Each steered wheel of a 70 kg field robot turns about an upright pin. Design that pin. Heights are from the underside of the wheel carrier's boss.

- Boss: 20 mm bore, 50 mm high, with a 6 mm cross pin at 15 mm, parallel to two sides of the steering lever's square hole.
- A 6 mm plate with a 20.5 mm hole lies on the boss, up to 56 mm. The pin must carry the wheel's upward load from this plate into the bearings.
- Two angular-contact bearings, 20 x 42 x 12, fill 62 to 74 and 86 to 98 mm, with a spacer between.
- Washers reach to 102 mm. A 6 mm steering lever with a 14 mm square hole follows, and must be clamped down together with the bearings.
- A rock pushes the wheel with 450 N, 266 mm below the lower bearing's middle. It can also twist the pin with 42 N m.
- Grit and rain.
- Two are needed each year.

Bending governs: 450 × 0.266 = 120 N m at the lower bearing. A solid 20 mm shaft has 785 mm³, so it sees 152 MPa. Quenched and tempered 42CrMo4 takes this with a wide margin, and nickel plating keeps rust off. The pin is turned from bar.

A 26 mm collar from 56 to 62 mm sits between plate and lower bearing and passes the wheel's load to the inner ring only. Below it the shaft is 19.97 mm, to slide into the boss. Above it is 20 mm for the bearings.

The 42 N m twist leaves through a milled 14 mm square at the top and the 6 mm cross hole at the bottom, where each shear face of the pin takes 42 / 0.02 = 2.1 kN. The square starts 0.5 mm below the lever, and the pin ends 0.5 mm below the lever's top. An M8 screw in the end can therefore clamp lever, washers and bearings against the collar.

The model, in OpenSCAD:

```openscad
// Kingpin.

$fn = 96;

PITCH = 1.25;  // M8
PLAY = 0.04;  // taken off a pilot
LEAD_IN = 0.5;  // chamfer on seats and spigots
KINGPIN_BEARING = [20, 42, 12];  // 7004 B, a pair back to back
KINGPIN_SQUARE = 14;
BOSS_Z = 373;
BOSS_H = 50;
PLATE_T = 6;
CROSS_PIN_D = 6;
CROSS_PIN_Z = 388;
PLATE_Z = BOSS_Z + BOSS_H;
COLLAR_Z = PLATE_Z + PLATE_T;
LOWER_BEARING_Z = COLLAR_Z + 6;
LEVER_T = 6;
LEVER_Z = 475;
KINGPIN_TOP = LEVER_Z + LEVER_T - 0.5 - BOSS_Z;

d = KINGPIN_BEARING[0];
collar = COLLAR_Z - BOSS_Z;
seat = LOWER_BEARING_Z - BOSS_Z;
square_z = LEVER_Z - 0.5 - BOSS_Z;
eps = 0.1;

function spot(p) = [p[0] / 2, p[1]];
function toward(a, b, c) = a + c * (b - a) / norm(b - a);

// A half section revolved about z, from [diameter, z] corners; a third number chamfers that corner.
module turned(points) {
    n = len(points);
    rotate_extrude()
        polygon([
            for (k = [0 : n - 1])
                let (p = points[k], s = spot(p))
                each len(p) > 2
                    ? [for (j = [k + n - 1, k + 1]) toward(s, spot(points[j % n]), p[2])]
                    : [s]
        ]);
}

// A blind thread, with three pitches of core hole and the drill's point beyond it.
module tapped(size, pitch, depth) {
    core = size - pitch;
    end = depth + 3 * pitch;
    turned([[0, eps], [0, -end - 0.3 * core], [core, -end], [core, -depth],
            [size, -depth], [size, eps]]);
}

module shank() {
    turned([[0, 1], [d - 0.03, 1, 1], [d - 0.03, collar], [26, collar, 0.3],
            [26, seat, 0.3], [d, seat], [d, square_z, 0.3], [0, square_z]]);
}

// The lever's square, its corners turned down.
module lever_square() {
    side = KINGPIN_SQUARE - PLAY;
    intersection() {
        turned([[0, square_z - 1], [d - 2, square_z - 1],
                [d - 2, KINGPIN_TOP, LEAD_IN], [0, KINGPIN_TOP]]);
        translate([-side / 2, -side / 2, square_z - 2])
            cube([side, side, 2 * LEVER_T]);
    }
}

difference() {
    union() {
        shank();
        lever_square();
    }
    translate([0, 0, KINGPIN_TOP])
        tapped(8, PITCH, 16);
    translate([0, 0, CROSS_PIN_Z - BOSS_Z])
        rotate([90, 0, 0])
            cylinder(d = CROSS_PIN_D, h = d + 2 * eps, center = true);
}
```
